One worm drives each side of our crawler, so we need 300 a year. Place everything from the worm's middle, along its axis.

It drives a throated bronze wheel with 20 teeth of module 1.5, 9 mm wide, whose axis crosses 21 mm away. The wheel is cut for a right-hand worm. The ratio is 10:1. When the power is off, the wheel must be able to turn the worm.

Angular contact bearings of 8 x 19 x 6 mm sit from 13 to 19 mm on both sides. They take the thrust, up to 520 N either way.

The motor's 4 mm shaft has a flat 1.5 mm from its axis. It comes in from one end, and its tip stands at 13 mm. It must pass up to 1 N m but no thrust. Speed is 450 rpm, in grease.

Twenty teeth at 10:1 call for two starts. The centre distance gives the pitch diameter: 2 × 21 − 30 = 12 mm. The lead is then 9.42 mm and the lead angle 14°, steep enough for the wheel to drive back.

Sliding on bronze wants a hard, smooth flank over a tough core. I turn the worm from 16MnCr5, case harden it, and grind and polish the thread.

The thread is 20 mm long and 15 mm over its tips. Shoulders of 11 mm lead to the bearings at 13 mm. The thread's root, 8.4 mm, lies below them, so the thread runs out through both shoulders and the grinding wheel has a free exit. The journals are 8.005 mm, a light press fit.

The motor's end has a D-shaped socket, 0.06 mm wider than the shaft and 6.4 mm deep. The shaft enters 6 mm, so it slides and carries no thrust.

The part in FreeCAD (millimetres):

```python
"""Worm."""

import math
import FreeCAD as App
import Part
from FreeCAD import Vector

LEAD = 0.3  # lead-in on seats and shaft ends
JOURNAL_FIT = 0.005
BEARINGS = {"6901": (12, 24, 6), "719/8": (8, 19, 6), "6802": (15, 24, 5), "6800": (10, 19, 5), "6700": (10, 15, 4)}
WORM_MODULE = 1.5
WORM_D = 12
WORM_L = 20
TIP_ROOM = 0.3
DRIVE_STARTS = 2
WORM_PITCH, WORM_TIP_D, WORM_ROOT_D = math.pi * WORM_MODULE, WORM_D + 2 * WORM_MODULE, WORM_D - 2 * (WORM_MODULE + TIP_ROOM)
JOURNAL_D, _, JOURNAL_L = BEARINGS["719/8"]
WORM_SHOULDER_D = 11
WORM_SHOULDER = 13
DRIVE_WORM_END = WORM_SHOULDER + JOURNAL_L
DRIVE_JOURNAL = JOURNAL_D + JOURNAL_FIT
WORM_SOCKET_L, WORM_SOCKET_PLAY, WORM_PILOT = 6.4, 0.06, (3, 8)  # the motor's shaft slides in the worm, and takes no thrust
MOTOR_SHAFT = (4, 11.5)
MOTOR_FLAT = 1.5


def d_bore(d, flat, play):
    r, x = (d + play) / 2, flat + play / 2
    y = math.sqrt(r**2 - x**2)
    arc = Part.Arc(Vector(x, y, 0), Vector(-r, 0, 0), Vector(x, -y, 0))
    chord = Part.LineSegment(Vector(x, -y, 0), Vector(x, y, 0))
    return Part.Face(Part.Wire([arc.toShape(), chord.toShape()]))


def worm_socket():
    return d_bore(MOTOR_SHAFT[0], MOTOR_FLAT, WORM_SOCKET_PLAY)


def worm_blank(journal, shoulder, end):
    half = [
        (journal / 2 - LEAD, end),
        (journal / 2, end - LEAD),
        (journal / 2, shoulder),
        (WORM_SHOULDER_D / 2, shoulder),
        (WORM_SHOULDER_D / 2, WORM_L / 2),
        (WORM_TIP_D / 2 - WORM_MODULE, WORM_L / 2),
        (WORM_TIP_D / 2, WORM_L / 2 - WORM_MODULE),
    ]
    outline = [(0, -end)] + [(r, -z) for r, z in half] + half[::-1] + [(0, end), (0, -end)]
    profile = Part.Face(Part.makePolygon([Vector(0, r, z) for r, z in outline]))
    blank = profile.revolve(Vector(0, 0, 0), Vector(0, 0, 1), 360)

    d, depth = WORM_PILOT
    lead = 0.8
    blank = blank.cut(Part.makeCylinder(d / 2, depth, Vector(0, 0, end - depth)))
    return blank.cut(Part.makeCone(d / 2, d / 2 + lead, lead, Vector(0, 0, end - lead)))


def worm_gap(r):
    """Half the width of the thread's groove at this radius."""
    return WORM_PITCH / 4 + (r - WORM_D / 2) * math.tan(math.radians(20))


def worm(starts, journal, shoulder, end):
    """The thread runs out through both shoulders."""
    lead = starts * WORM_PITCH
    turns = math.ceil((shoulder + WORM_PITCH / 2) / lead)
    shaft = worm_blank(journal, shoulder, end)

    turn = Part.Wire(Part.makeHelix(lead, lead, WORM_D / 2))
    root, out = WORM_ROOT_D / 2, WORM_TIP_D / 2 + 0.2
    corners = ((root, -1), (out, -1), (out, 1), (root, 1), (root, -1))
    section = Part.makePolygon([Vector(r, 0, s * worm_gap(r)) for r, s in corners])
    sweep = Part.BRepOffsetAPI.MakePipeShell(turn)
    sweep.setBiNormalMode(Vector(0, 0, 1))  # the section stays upright
    sweep.add(section)
    sweep.build()
    sweep.makeSolid()
    one_turn = sweep.shape()
    for start in range(starts):
        groove = one_turn.rotated(Vector(0, 0, 0), Vector(0, 0, 1), 360 * start / starts)
        for k in range(-turns, turns):
            shaft = shaft.cut(groove.translated(Vector(0, 0, k * lead)))

    socket = worm_socket().translated(Vector(0, 0, end))
    return shaft.cut(socket.extrude(Vector(0, 0, -WORM_SOCKET_L)))


def make_worm():
    return worm(DRIVE_STARTS, DRIVE_JOURNAL, WORM_SHOULDER, DRIVE_WORM_END)


result = make_worm()
Part.show(result)
```
